- Job: a fixing point for the front plate of a bench-built bank of hand levers, which is bolted on from the front.
- Two are used, one in the inner corner of a lower steel angle rail and one in an upper rail. The angles are 30 × 30 × 3 mm.
- From each rail's two inner faces, the bolt's centre lies 18 mm away both ways. The two bolts are 206 mm apart.
- The lever plate is 6.35 mm thick and held by M8 × 16 bolts. There is no room for a spanner behind.
- A 200 N pull on a lever puts up to 0.4 kN sideways on one bolt.
- Outdoors, under a deck; 600 needed yearly.

With no spanner access behind, the lug itself must hold the thread. An M8 × 16 bolt has 9.65 mm left after the lever plate, so I use 9.5 mm plate and tap it through. The full bolt length works, and 0.4 kN is a light load for that thread.

The blank is a 32 mm square, laser cut from S235, which welds readily to the rails. Its two straight edges lie along both legs of the angle and take the welds. The corner between them is cut off by 4 mm to make room for the root radius of a rolled angle. That radius is 5 mm in this size, so the ends of the cut still touch it and hold the lug about 0.1 mm off the legs, a gap that the welds bridge.

From the hole's centre to the free edges is 14 mm, which leaves 10 mm of metal beside the thread. The outer corner is rounded to 8 mm. One shape serves both rails, simply turned.

The model, in OpenSCAD:

```openscad
// Lever lug.

$fn = 96;

PLATE_10 = 9.53;
LEVER_LUG = 32;
LUG_BOLT = 18;
corner_r = 8;
chamfer = 4;
bolt_d = 8;
eps = 0.01;

module outline() {
    hull() {
        polygon([[chamfer, 0], [LEVER_LUG, 0], [0, LEVER_LUG], [0, chamfer]]);
        translate([LEVER_LUG - corner_r, LEVER_LUG - corner_r])
            circle(r = corner_r);
    }
}

module drill(d, depth, spots) {
    for (spot = spots)
        translate([spot[0], spot[1], -eps])
            cylinder(d = d, h = depth + 2 * eps);
}

difference() {
    linear_extrude(PLATE_10)
        outline();
    drill(bolt_d, PLATE_10, [[LUG_BOLT, LUG_BOLT]]);
}
```
